Inside the fixed base of a robot, a housing must hold the stator, front bearing and seal of a hollow-shaft motor and centre the motor on its reducer. With z = 0 at the base's seat, which is a 114 H7 bore with a 95 mm opening below it, the reducer's input face lies at z = 5 and has a 68 mm recess 2 mm deep, then a 63.8 mm opening in which the gear's moving parts begin at z = 8.5; eight M5 screws on a 104 mm circle run from the reducer into the base, and 127 Nm of peak torque crosses that joint. The stator is 85 mm across, with its core at z = −34 to −11 and windings 6 mm beyond each end; the bearing (42 mm outside) lies at z = −4 to 3, the seal (37 mm) at 4 to 8, the rotor runs with 0.6 mm of air, and an end shield closes the motor at z = −43.

With only 0.6 mm of air round the rotor, the stator's bore and the bearing's seat have to share one axis. So the housing is turned from solid round bar, and both are cut in one chucking. Hollow bar thick enough for the flange has too wide a bore for the 35 mm throat between bearing and seal.

I choose C45. The base stands still, so weight hardly counts, and steel grows with the stator. An aluminium bore of 85 mm would open about 0.06 mm more over 60 K and strain the bond.

The barrel is 94 mm outside, which leaves a 4.5 mm wall and 0.5 mm of room in the base. M2 threads in its end take the shield. The flange is 5 mm thick and is clamped between reducer and base: 8 × 6 kN × 0.15 × 52 mm = 374 Nm, well over the 127. A short 68 mm spigot centres the reducer, and a raised boss inside it holds the seal.

Two M3 threads and a dowel let motor and reducer be joined on the bench and fitted as one unit.

The model, in CadQuery:

```python
"""A1 motor housing."""

import math
import cadquery as cq

LEAD = 0.5  # lead-in chamfer
PLAY = 0.04  # pilots, off the male part
SLIP = 0.03  # play of seats that take retaining compound
PITCH = {2: 0.4, 2.5: 0.45, 3: 0.5, 4: 0.7, 5: 0.8, 6: 1}
CLEAR = {2: 2.4, 2.5: 2.9, 3: 3.4, 4: 4.5, 5: 5.5, 6: 6.6, 8: 9}
DOWEL = (4, 10)  # ISO 2338: across, long
GEAR_A1 = dict(flange=114, recess=68, holes=(8, 104, 5), pin=DOWEL)
MOTOR_A1 = dict(gear=GEAR_A1, stator=85, stack=23, winding=6, housing=94, flange=5, bearing=(30, 42, 7), seal=(30, 37, 4))
SHIELD = dict(spigot=2)
SEAL_BOSS = 3


def polar(radius, angle):
    return radius * math.cos(math.radians(angle)), radius * math.sin(math.radians(angle))


def sliding(d):
    """A spigot that slides into a bore of d; a large one has more play."""
    return d - PLAY * (1 if d < 80 else 2.5)


def turned(profile):
    """A profile of (diameter, z) revolved about z."""
    return cq.Workplane("XZ").polyline([(d / 2, z) for d, z in profile]).close().revolve(360, (0, 0, 0), (0, 1, 0))


def motor_levels(motor):
    """The z of each face along a frameless motor."""
    z = dict(front=motor["flange"] - 2)
    z["wall"] = z["front"] - motor["bearing"][2]
    z["top"] = z["wall"] - 1 - motor["winding"]
    z["bottom"] = z["top"] - motor["stack"]
    z["end"] = z["bottom"] - motor["winding"] - 1 - SHIELD["spigot"]
    return z


def shoulder(bearing):
    """The diameter that lies between a bearing's two rings."""
    return round((bearing[0] + bearing[1]) / 2 + 0.1)


def motor_housing_profile(motor):
    z, gear, face = motor_levels(motor), motor["gear"], motor["flange"]
    top, housing, stator = face + SEAL_BOSS, motor["housing"], motor["stator"]
    seal, bearing, spigot, flange = motor["seal"][1], motor["bearing"][1] + SLIP, gear["recess"] - PLAY, sliding(gear["flange"])
    bore, seat = shoulder(motor["bearing"]) - 1, top - motor["seal"][2]
    return [(seal + 1, top), (seal + 6, top), (seal + 6, face + 1.5), (spigot - 0.8, face + 1.5), (spigot, face + 1.1), (spigot, face), (flange, face), (flange, LEAD), (flange - 1, 0),
            (housing, 0), (housing, z["end"]), (stator + 1, z["end"]), (stator, z["end"] + LEAD), (stator, z["top"]), (stator - 2, z["top"]), (stator - 2, z["wall"]),
            (bearing + 1, z["wall"]), (bearing, z["wall"] + LEAD), (bearing, z["front"]), (bore, z["front"]), (bore, seat), (seal, seat), (seal, top - LEAD)]


def tapped_hole(size, thread):
    """A tapped hole up from z = 0, drilled three pitches deeper than its thread."""
    d, depth = size - PITCH[size], thread + 3 * PITCH[size]
    return turned([(0, -0.1), (size, -0.1), (size, thread), (d, thread), (d, depth), (0, depth + 0.3 * d)]).val()


motor = MOTOR_A1
gear = motor["gear"]
count, circle, screw = gear["holes"]
blank = turned(motor_housing_profile(motor))

# End shield screws
shield_screw = tapped_hole(2, 5)
shield_screws = (
    cq.Workplane("XY", origin=(0, 0, motor_levels(motor)["end"]))
    .polarArray((motor["housing"] + motor["stator"]) / 4, 45, 360, 4)
    .eachpoint(lambda place: shield_screw.moved(place), useLocalCoordinates=True)
)

# Flange holes, tie screws and dowel.
# With the reducer off, longer screws in its threads draw the housing out of its seat.
result = (
    blank.cut(shield_screws)
    .copyWorkplane(cq.Workplane("XY", origin=(0, 0, motor["flange"])))
    .polarArray(circle / 2, 0, 360, count)
    .hole(CLEAR[screw], motor["flange"] + 0.5)
    .polarArray(circle / 2, 180 / count, 360, 2)
    .hole(3, motor["flange"] + 2 * PITCH[3])
    .pushPoints([polar(circle / 2, -180 / count)])
    .hole(gear["pin"][0], motor["flange"] + 1.5)
)
```
